Design the pinion that a servomotor carries on its end to drive the first gear stage of a robot's main axis. Take the motor's mounting face as zero, with levels counted away from the motor. The hollow motor shaft ends at 30 mm; its bore is 30 mm across and goes down to −15 mm, with a flat 13 mm from the axis up to 5 mm and an M10 thread in its floor. The mating wheels have module 3, 20 degrees and no profile shift, and lie from 65 to 95 mm. One has 126 teeth at 216 mm centres, another 42 teeth at 90 mm, and the same pinion must suit both. It enters through a 68 mm hole and runs in oil. Torque is 48 Nm, with peaks of 119 Nm. The yearly need is 800.

Both centre distances lead to 18 teeth: 3 × (18 + 126) / 2 = 216 mm and 3 × (18 + 42) / 2 = 90 mm. The tip circle is then 60 mm and passes the 68 mm hole.

The teeth run from 63 to 97 mm, 2 mm past the wheel on each side, so small errors in level cost no contact. At the peak they carry 119 / 0.027 = 4.4 kN, about 140 MPa at the root. I use 16MnCr5, turned, hobbed and case-hardened, with the shank ground.

- A neck of 42 mm lies below the 46.5 mm root circle, so the hob runs out freely.
- The shank's flat is 21 mm long and bears on 20 mm of it. At the peak it bears about 24 kN on half its width, 160 MPa on average.
- An M10 screw through the middle draws the shank to the floor of the motor shaft; its head sinks 11 mm into the end.
- The shoulder stops 1 mm short of the motor shaft, so that the floor alone sets the level. For the same reason the shank's flat runs up to 6 mm, 1 mm past the flat in the bore. A flat of 20 mm would end at 5 mm, just where the one in the bore ends, and the step above it could land there before the shank reaches the floor.

The part in build123d (millimetres):

```python
"""Arm pinion."""

import math
from dataclasses import dataclass
from build123d import *

DRAFT = 1.5
SEAT = 0.02
CLEAR = {3: 3.4, 4: 4.5, 5: 5.5, 6: 6.6, 8: 9, 10: 11, 12: 13.5, 16: 17.5, 20: 22, 24: 26}  # ISO 273
SINK = {6: 11, 8: 15, 10: 18, 12: 20, 16: 26}  # counterbores for ISO 4762
CLAMP_SINK = 10
POINT = 0.3  # of a twist drill, in diameters
CENTRE = ((0, 0),)


def spot(way, level, at=(0, 0)):
    """A point by its level along an axis and its two other coordinates, in the order x, y, z."""
    u, v = at
    return Vector({"X": (level, u, v), "Y": (u, level, v), "Z": (u, v, level)}[way[-1]])


def sign(way):
    return -1 if way[0] == "-" else 1


def seat(way, level, at=(0, 0), turn=0):
    """The place of something that stands on that level with its own z along way."""
    return Location(Plane(spot(way, level, at), spot(way, 0, (1, 0)), spot(way, sign(way)))) * Rot(0, 0, turn)


def polar(radius, angle, centre=(0, 0)):
    return (centre[0] + radius * math.cos(math.radians(angle)), centre[1] + radius * math.sin(math.radians(angle)))


def heading(a, b):
    return math.degrees(math.atan2(b[1] - a[1], b[0] - a[0]))


def belt(circles, inset=0):
    """The outline that a belt takes anticlockwise round circles (u, v, radius); a negative radius is a hollow."""
    circles = [(u, v, r - inset) for u, v, r in circles]
    if len(circles) == 1:
        return Pos(*circles[0][:2]) * Face(Wire.make_circle(circles[0][2]))
    spans = list(zip(circles, circles[1:] + circles[:1]))
    normals = [heading(a, b) - math.degrees(math.acos((a[2] - b[2]) / math.dist(a[:2], b[:2]))) for a, b in spans]
    edges = []
    for k, (a, b) in enumerate(spans):
        wrap = (normals[k] - normals[k - 1]) % 360 - (360 if a[2] < 0 else 0)
        edges.append(Edge.make_three_point_arc(*(polar(a[2], normals[k - 1] + wrap * f, a) for f in (0, 0.5, 1))))
        edges.append(Edge.make_line(polar(a[2], normals[k], a), polar(b[2], normals[k], b)))
    return Face(Wire(edges))


def pad(axis, start, end, circles, edge=0, draft=DRAFT, inset=0):
    """An outline drawn from one level to another with draft, its far edge rounded."""
    way = ("+" if end > start else "-") + axis
    place, high = seat(way, start), abs(end - start)
    if Plane(place).y_dir.dot(spot(way, 0, (0, 1))) < 0:
        circles = [(u, -v, r) for u, v, r in reversed(circles)]
    with BuildPart() as solid:
        if min(r for u, v, r in circles) > 0:
            extrude(belt(circles, inset), high, taper=draft)
        else:
            loft([belt(circles, inset), Pos(0, 0, high) * belt(circles, inset + high * math.tan(math.radians(draft)))], ruled=True)
        if edge:
            fillet(solid.faces().sort_by(Axis.Z)[-1].edges(), edge)
    return place * solid.part


def broken(profile):
    """A profile of (diameter, level) with the chamfers that its third numbers give."""
    points = []
    for k, (d, z, *size) in enumerate(profile):
        if not size:
            points.append((d, z))
            continue
        for other in (profile[k - 1], profile[(k + 1) % len(profile)]):
            share = size[0] / math.hypot((other[0] - d) / 2, other[1] - z)
            points.append((d + (other[0] - d) * share, z + (other[1] - z) * share))
    return points


def turned(profile, axis="Z", at=(0, 0), radii=False):
    """A profile of (diameter, level, corner) revolved; corners are chamfers, or radii on castings."""
    with BuildPart() as solid:
        with BuildSketch(Plane.XZ) as half:
            Polygon(*[(p[0] / 2, p[1]) for p in (profile if radii else broken(profile))], align=None)
            for d, z, *size in profile if radii else ():
                if size:
                    fillet(half.vertices().sort_by_distance((d / 2, z, 0))[0], size[0])
        revolve(axis=Axis.Z)
    return seat("+" + axis, 0, at) * solid.part


def ring(bore_d, outside, z0, z1):
    return turned([(bore_d, z0), (outside, z0), (outside, z1), (bore_d, z1)])


@dataclass
class Cut:
    """A machined feature. way is the side that it opens to; top and to are the levels of its mouth and floor."""
    kind: str
    name: str
    way: str
    top: float
    to: float
    d: float = 0
    at: tuple = CENTRE
    inner: float = 0  # the opening that is there already
    cored: bool = False
    lead: float = 0
    pitch: float = 0  # in a reamed hole, the stock for the reamer
    through: bool = False
    outline: tuple = ()

    @property
    def depth(self):
        return abs(self.top - self.to)

    @property
    def tap_drill(self):
        return round(self.d - self.pitch, 1)


def drill_point(d):
    """On mill and lathe, drills over 25 mm are flat."""
    return POINT * d if d <= 25 else 0


def bore(name, way, top, to, d, inner=0, at=CENTRE, cored=False, lead=1):
    return Cut("bore", name, way, top, to, d, at, inner, cored, lead)


def counterbores(name, way, top, to, size, at):
    return bore(name, way, top, to, SINK[size], at=at, lead=0)


def holes(name, way, top, to, d, at, through=True):
    return Cut("hole", name, way, top, to, d, at, through=through)


def cutter(cut):
    """What one feature takes away, with its mouth on z = 0."""
    d, deep = cut.d, cut.depth
    if cut.kind == "bore" and cut.lead:
        return turned([(0, 0), (d + 2 * cut.lead, 0), (d, -cut.lead), (d, -deep), (0, -deep)])
    if cut.kind == "journal":
        return turned([(cut.inner - 2 * cut.lead, 0), (d, 0), (d, -deep), (cut.inner, -deep), (cut.inner, -cut.lead)])
    if cut.kind == "line_bore":
        return turned([(0, 0), (d, 0), (d, -deep), (0, -deep - POINT * d)])
    if cut.kind == "clamp" and cut.inner:
        cone = CLAMP_SINK + POINT * (cut.inner - d)
        return turned([(0, 0), (cut.inner, 0), (cut.inner, -CLAMP_SINK), (d, -cone), (d, cone - deep),
                       (cut.inner, CLAMP_SINK - deep), (cut.inner, -deep), (0, -deep)])
    if cut.kind == "ream" and not cut.through:
        return turned([(0, 0), (d, 0), (d, -deep), (cut.tap_drill, -deep), (0, -deep - drill_point(cut.tap_drill))])
    if cut.kind == "tap" and not cut.through:
        core, end = cut.tap_drill, -deep - 2 * cut.pitch
        return turned([(0, 0), (d, 0), (d, -deep), (core, -deep), (core, end), (0, end - drill_point(core))])
    if cut.kind == "hole" and not cut.through:
        return turned([(0, 0), (d, 0), (d, -deep), (0, -deep - drill_point(d))])
    return ring(cut.inner if cut.kind == "recess" else 0, d, -deep, 0)


def machine(cuts, places=(Location(),)):
    """Takes the features out of the part that is being built, one after another; holes are repeated at those places."""
    for cut in cuts:
        if cut.outline:
            tools = pad(cut.way[1], cut.to, cut.top, cut.outline, draft=0, inset=-2 if cut.kind == "rim" else 0)
        else:
            tool = cutter(cut)
            tools = [place * seat(cut.way, cut.top, at) * tool for place in places for at in cut.at]
        add(tools, mode=Mode.SUBTRACT, clean=False)


@dataclass(frozen=True)
class Gear:
    module: float
    teeth: int
    shift: float
    z0: float
    z1: float
    pressure_angle: float = 20
    relief: float = 0  # ground off each flank at z0, running out at z1; too small to draw

    @property
    def tip(self):
        return self.module * (self.teeth + 2 + 2 * self.shift)

    @property
    def thinning(self):
        return 0.02 * self.module


ARM_PINION = Gear(3, 18, 0, 63, 97)  # levels from the motor's flange
ARM_SHANK = (30, 13, -15)
SHANK_FLAT = 21  # ends 1 above the flat in the motor's bore, so that the shank reaches the floor


def tooth_gaps(gear):
    """All that the hob takes from a blank: involute flanks, with a tooth on +x."""
    m, alpha = gear.module, math.radians(gear.pressure_angle)
    pitch_r = m * gear.teeth / 2
    base_r, root_r, past_r = pitch_r * math.cos(alpha), gear.tip / 2 - 2.25 * m, gear.tip / 2 + 0.05 * m
    thick = m * (math.pi / 2 + 2 * gear.shift * math.tan(alpha)) - gear.thinning

    def half(r):
        roll = math.acos(min(base_r / r, 1))
        return math.degrees(thick / 2 / pitch_r + math.tan(alpha) - alpha - math.tan(roll) + roll)

    low = max(base_r, root_r)
    radii = [root_r] + [low + (past_r - low) * f for f in (0.1, 0.3, 0.6, 1)]
    edges, step = [], 360 / gear.teeth
    for k in range(gear.teeth):
        up = [Vector(polar(r, k * step - half(r))) for r in radii]
        down = [Vector(polar(r, k * step + half(r))) for r in reversed(radii)]
        edges += [Edge.make_spline(up), Edge.make_line(up[-1], down[0]), Edge.make_spline(down),
                  Edge.make_line(down[-1], polar(root_r, (k + 1) * step - half(root_r)))]
    return Pos(0, 0, gear.z0) * Solid.extrude(Face(Wire.make_circle(past_r + 1), [Wire(edges)]), (0, 0, gear.z1 - gear.z0))


@dataclass(frozen=True)
class Motor:
    square: float
    corner: float
    length: float
    spigot: float
    screw_circle: float
    shaft: float
    nose: float
    shank: tuple
    screw: int  # in the floor of its hollow shaft

    @property
    def thread_end(self):
        return self.shank[2] - 2.2 * self.screw


ARM_MOTOR = Motor(176, 42, 320, 130, 215, 50, 30, ARM_SHANK, 10)


def pinion_blank(gear, motor, neck):
    d, flat_at, end = motor.shank
    return [(0, end), (d + SEAT, end, 1), (d + SEAT, motor.nose + 1), (neck, motor.nose + 1), (neck, gear.z0), (gear.tip, gear.z0), (gear.tip, gear.z1), (0, gear.z1)]


def pinion_cuts(motor, top, sunk=0):
    """For the screw that draws a pinion to the floor of the motor's hollow shaft."""
    return [counterbores("screw seat", "+Z", top, top - sunk, motor.screw, CENTRE)] * bool(sunk) + [
        holes("centre screw", "+Z", top, motor.shank[2], CLEAR[motor.screw], CENTRE)]


ARM_PINION_BLANK = pinion_blank(ARM_PINION, ARM_MOTOR, 42)
ARM_PINION_CUTS = pinion_cuts(ARM_MOTOR, ARM_PINION.z1, 11)


def shank_flat(motor):
    """What is milled off a shank so that the motor's hollow shaft drives it."""
    d, flat_at, end = motor.shank
    return Solid.make_box(d, 2 * d, SHANK_FLAT + 1, Plane((flat_at, -d, end - 1)))


blank = ARM_PINION_BLANK
cuts = ARM_PINION_CUTS
gear = ARM_PINION
motor = ARM_MOTOR

with BuildPart() as pinion:
    add(turned(blank))
    machine(cuts)
    add([tooth_gaps(gear), shank_flat(motor)], mode=Mode.SUBTRACT)

result = pinion.part
```
